- Job: let an M10 bolt clamp a hollow aluminium beam hard without squashing it.
- The beam is 30 mm deep along the bolt, with 3 mm walls. Its inner wall has an 11 mm hole and lies against a 6 mm plate.
- The outer wall may be opened up to 18 mm for the part to go in. A washer 20 mm across and 2 mm thick covers that opening.
- Bolt tension: about 17 kN, from a stainless M10.
- The joint holds the two halves of a field robot together, out of doors and under constant jolting, so the tension must last.
- 800 a year.

The clamping force has to pass the hollow without loading the walls in bending. The sleeve therefore stands on the inside of the inner wall and ends flush with the beam's outer face: 30 - 3 = 27 mm. The washer presses on it directly.

A 16 mm tube with a 2.5 mm wall leaves an 11 mm bore, which clears the M10. Its section is 106 mm², so 17 kN gives 160 MPa, well under the yield of 6061-T6 at about 275 MPa. The outside stays small enough for the washer to cover the opening.

Using the beam's kind of metal keeps the two growing alike in the sun and avoids a corrosion pair between them. The sleeve is simply sawn from tube, and tumbling takes off the burrs that would otherwise settle and loosen the bolt.

The part in FreeCAD (millimetres):

```python
"""Beam sleeve."""

import FreeCAD as App
import Part
from FreeCAD import Vector

TUBE_H = 30
TUBE_WALL = 3
BEAM_SLEEVE = (16, 2.5, TUBE_H - TUBE_WALL)


def sleeve(bore, d, length, z=0):
    base = Vector(0, 0, z)
    return Part.makeCylinder(d / 2, length, base).cut(Part.makeCylinder(bore / 2, length, base))


def make_crush_sleeve(d, wall, length):
    return sleeve(d - 2 * wall, d, length)


result = make_crush_sleeve(*BEAM_SLEEVE)
Part.show(result)
```
